The swing drive at the back of a cap press lies under a 3 mm steel lid, and one of these supports near each end of the beam holds the lid down and lets it be removed from above. From the axis of the lid's 5.5 mm screw hole, the beam plate's rear face is 31 mm forward, the lid's underside is level with that plate's top edge, and the side wall of a sheet cover is 11.5 mm outward. The lid puts about 8 N of weight on each support; it also steadies the pin of a 393 N air cylinder, which can push one support up to 68 N sideways along the beam. Yearly need is 300, for dry indoor use.

A small tongue welded to the beam plate gives the lid a thread without loose nuts behind it. It is laser cut from 5 mm S235, tapped M5, and coated with the frame with its thread masked.

An M5 x 8 screw through the 3 mm lid uses the full 5 mm of thread. The top face is flush with the beam plate's edge, so the lid lies flat on both.

The tongue is 20 mm wide. That leaves 1.5 mm to the cover's side wall, and it is ample for the sideways push: 68 N x 31 mm / 333 mm³ = 6 MPa at the weld. It runs 11 mm past the screw's axis and ends in corners of 6 mm radius.

The shape is symmetrical about the screw, so the same piece serves both ends of the beam.

The model, in CadQuery:

```python
"""Lid lug."""

import cadquery as cq

PLATE_T = 5
BEAM_Y = 112
BEAM_BACK = BEAM_Y + PLATE_T
LID_SCREW = (332, 148)

reach = LID_SCREW[1] - BEAM_BACK
hole = 5

plate = (
    cq.Workplane("XY", origin=(0, -reach, 0))
    .box(20, reach + 11, PLATE_T, centered=(True, False, False))
    .edges("|Z and >Y")
    .fillet(6)
    .faces(">Z")
    .workplane(origin=(0, 0, 0))
    .hole(hole)
)

result = plate
```
